A folded metal air panel stands behind the outer skin of a dock, and its upper edge has to be held at a fixed distance from that skin. Design the piece that bridges the two.

Measure from the panel's outer face, along the screw's axis. The inside of the 3 mm ABS skin is 25.7 mm away. It isn't parallel to the panel: the gap widens upward by 3.7 degrees. A 3.5 x 13 mm thread-forming screw comes from inside the dock, through the 2 mm panel. The flange of a frame, bonded to the same skin, ends 8.7 mm below the axis.

That frame carries a foam seal which presses on the panel, so this piece's length sets how far the foam is squeezed. The foam's push and handling are the only loads. The skin must show no screw from outside. Yearly need: 800.

No screw may show, so the piece is bonded to the skin and takes the panel's screw in its other end. A round post of 9 mm stands on a foot of 24 x 14 mm, which gives about 330 mm2 of bond. The foot is wide rather than tall because the frame's flange lies close below: 7 mm of foot leaves 1.7 mm free.

The foot's face is cut to the skin's 3.7 degrees, with 0.15 mm for adhesive, so the end face lies flat on the panel. That end is the stop that fixes the foam's squeeze.

The screw reaches 11 mm past the panel into a 2.7 mm pilot, 14 mm deep, with 3.1 mm of wall round it. Sintered PA12 suits the thread-forming screw and gives the sloped foot without a tool or a second set-up.

The part in FreeCAD (millimetres):

```python
"""Window boss. Bonded to the wall over the frame. The louvre is screwed against its end, which sets how far the seal is squeezed."""

import math
import FreeCAD as App
import Part
from FreeCAD import Vector

WALL = 3  # of the dock's skin
CREASE_Z, CREASE_HALF, SHELL_LEAN, SHELL_Z = 64, 302.5, 13.3, 295
SHEET = 2
DECK_Z = WALL + SHEET
LOUVRE_START = 220
LOUVRE_LEGS = (34, 55.7, 179)
LOUVRE_BENDS = (60, 47)
BEND_R = 2
REVEAL_T = 2
REVEAL_DEPTH = 30
BOSS_AT, BOSS_D, BOSS_FOOT, BOSS_PILOT = [(-100, 170), (100, 170)], 9, (24, 14), (2.7, 14)
SHELL_SLOPE = math.tan(math.radians(SHELL_LEAN))


def shell_half(z):
    """Half width of the shell's outside."""
    return CREASE_HALF - (z - CREASE_Z) * SHELL_SLOPE


def shell_body(inset=0.0, low=CREASE_Z):
    """The shell's rear half, with plain edges: the boss only meets the flat of the rear wall."""
    step = inset / math.cos(math.radians(SHELL_LEAN))
    top = SHELL_Z - inset
    x = -CREASE_HALF
    outline = Part.makePolygon([
        Vector(x, 0, low),
        Vector(x, shell_half(low) - step, low),
        Vector(x, shell_half(top) - step, top),
        Vector(x, 0, top),
        Vector(x, 0, low),
    ])
    return Part.Face(outline).extrude(Vector(2 * CREASE_HALF, 0, 0))


def rounded(width, length, corner, height):
    block = Part.makeBox(width, length, height, Vector(-width / 2, -length / 2, 0))
    upright = [e for e in block.Edges if e.BoundBox.ZLength > height / 2]
    return block.makeFillet(corner, upright)


LOUVRE = App.Placement(Vector(0, LOUVRE_START, DECK_Z), App.Rotation())  # where the folded panel starts, at the dock's rear
HOUSING_GAP = 0.15  # for the adhesive


def leg_places(legs, bends, thick):
    """Where each flat leg of a folded sheet starts: on its underside, with y along it."""
    places = [App.Placement()]
    for length, angle in zip(legs, bends):
        centre = thick + BEND_R if angle > 0 else -BEND_R
        bend = App.Placement(Vector(0, length, 0), App.Rotation(Vector(1, 0, 0), angle), Vector(0, 0, centre))
        places.append(places[-1] * bend)
    return places


PANEL = LOUVRE * leg_places(LOUVRE_LEGS, LOUVRE_BENDS, SHEET)[-1]  # on the rear louvre's outer face; z points into the dock
WINDOW = PANEL * App.Placement(Vector(0, 0, 0), App.Rotation(Vector(0, 1, 0), 180))  # the same, with z pointing out

here = WINDOW * App.Placement(Vector(*BOSS_AT[0], 0), App.Rotation())


def behind_wall(inset=0.0):
    """The room inside the shell, seen from the boss."""
    room = shell_body(WALL + HOUSING_GAP + inset, CREASE_Z - 40)
    return room.transformed(here.inverse().toMatrix())


boss = rounded(*BOSS_FOOT, 3, REVEAL_DEPTH)
boss = boss.cut(behind_wall(REVEAL_T))
boss = boss.fuse(Part.makeCylinder(BOSS_D / 2, REVEAL_DEPTH))
boss = boss.common(behind_wall())
boss = boss.cut(Part.makeCylinder(BOSS_PILOT[0] / 2, BOSS_PILOT[1]))

result = boss.removeSplitter()
Part.show(result)
```
